This disc closes the armature end of a relay coil and keeps the turns in place. Distances are from the rear of the core's collar.
- Core: 11 mm in diameter, with a 12.5 mm collar in front that can take thrust.
- Winding: enamelled wire up to 31.6 mm in diameter, 42 mm long. With the rear disc, 4.4 mm thick, it leaves 3.1 mm here.
- Cover: a tube, 38.1 mm outside and 35.1 mm inside, pushed on from the rear. Its front end must be located and closed neatly, since it shows.
- The covered coil slides in a guide that fits the tube's outside. Nothing else may touch that guide.
- The wire may stand 100 V from the core.
- No mould can be paid for; 2,000 are needed a year.

An insulating disc without a mould means turning, so I use black phenolic laminate rod and cut the visible face outward.

The disc is 3 mm thick in two steps. The front 2 mm is a flange of 37.7 mm, against which the tube's end stops. It covers the tube's wall but stays 0.2 mm inside its surface all round, so only the tube rides in the guide. The rear 1 mm is a 34.8 mm spigot, which centres the tube with 0.3 mm on the diameter for cement.

The bore is 11.1 mm, a slip fit on the core with room for cement. A press fit could split the laminate. The core's collar overlaps the bore by 0.7 mm all round and takes the winding's thrust, so the cement does not have to. A 0.6 mm chamfer finishes the front edge.

CAD program (CadQuery, mm):

```python
"""Front head."""

import cadquery as cq

SOLDER_GAP = 0.05
CORE_D = 11
HEAD_BORE = CORE_D + 2 * SOLDER_GAP                 # the head slides on and is cemented; the core's collar takes the winding's thrust
COIL_D = 38.1
COVER_WALL = 1.5
COVER_BORE = COIL_D - 2 * COVER_WALL
HEAD_T, HEAD_FLANGE, HEAD_EDGE = 3, 2, 0.6
FLANGE_D = COIL_D - 0.4                             # under the cover's size, so that only the cover touches the guide
HEAD_D = COVER_BORE - 0.3                           # cemented in the cover

result = (
    cq.Workplane("XY")
    .circle(FLANGE_D / 2)
    .extrude(HEAD_FLANGE)
    .faces("<Z")
    .edges()
    .chamfer(HEAD_EDGE)
    .union(cq.Workplane("XY", origin=(0, 0, HEAD_FLANGE)).circle(HEAD_D / 2).extrude(HEAD_T - HEAD_FLANGE))
    .cut(cq.Workplane("XY").circle(HEAD_BORE / 2).extrude(HEAD_T))
)
```
